One small stop is wanted, to keep a 5.7 kg battery from sliding out of the left side of a robot. Anyone with a screwdriver must be able to take it off to change the battery.

The battery lies across the frame, and a webbing strap with a cam buckle holds it down on the base plate. Its end is flush with the outer face of a 12 mm plywood side wall and is 77 mm wide and 140 mm high. Take the battery's underside as zero height. The wall runs down to 38 mm below the battery. Behind it is the edge of a 12 mm plywood base plate, with its middle at −16 mm.

Reckon with 56 N outward, the battery's own weight, when the robot is tipped on its side. The robot stays in dry rooms.

The battery only has to be caught by its lower edge, as the strap keeps it from tipping out over the block. A pine block, 48 mm long, 20 mm thick and 36 mm high, lies against the wall and stands 8 mm above the battery's underside.

Two countersunk screws, 24 mm apart, pass through block and wall into the middle of the base plate's edge. The plywood wall alone would give them only 12 mm to hold in.

The block reaches 12 mm below the screws, and this heel keeps it from tipping. With 56 N acting about 20 mm above the screws, they are pulled with 56 x 32 / 12 = 150 N, or 75 N each. That is modest for a wood screw with some 20 mm of thread in the plate.

It is sawn from planed pine, drilled in a jig, and has its long edges eased by 1 mm.

CAD program (CadQuery, mm):

```python
"""Battery cleat. It stops the battery's left end, and is unscrewed to slide the battery out to the left.

The solid's origin is the block's middle, 10 mm below the battery's underside.
The heights below are taken from the floor, with that underside at 100.
"""

import cadquery as cq

WHEEL_D = 200
AXLE_Z = WHEEL_D / 2
REAR_AXLE_D = 20
PLY = 12
ARRIS = 1
BASE_TOP = AXLE_Z - REAR_AXLE_D / 2
CLEAT, CLEAT_Z, CLEAT_PITCH = (48, 20, 36), 90, 24
CLEAR = {2.2: 2.5, 2.5: 2.8, 2.9: 3.2, 3: 3.4, 3.5: 3.8, 4: 4.5, 4.2: 4.5, 5: 5.5, 6: 6.6}
SIDES = (-1, 1)

SCREW_D = 3.5
SCREW_Z = BASE_TOP - PLY / 2 - CLEAT_Z


def planed(size, axis):
    """A length of planed timber along axis, its arrises eased."""
    return cq.Workplane("XY").box(*size).edges("|" + axis).fillet(ARRIS)


cleat = (
    planed(CLEAT, "X")
    .copyWorkplane(cq.Workplane("ZX", origin=(0, CLEAT[1] / 2, 0)))
    .pushPoints([(SCREW_Z, k * CLEAT_PITCH / 2) for k in SIDES])
    .cskHole(CLEAR[SCREW_D], 2 * SCREW_D, 90)
)

result = cleat
```
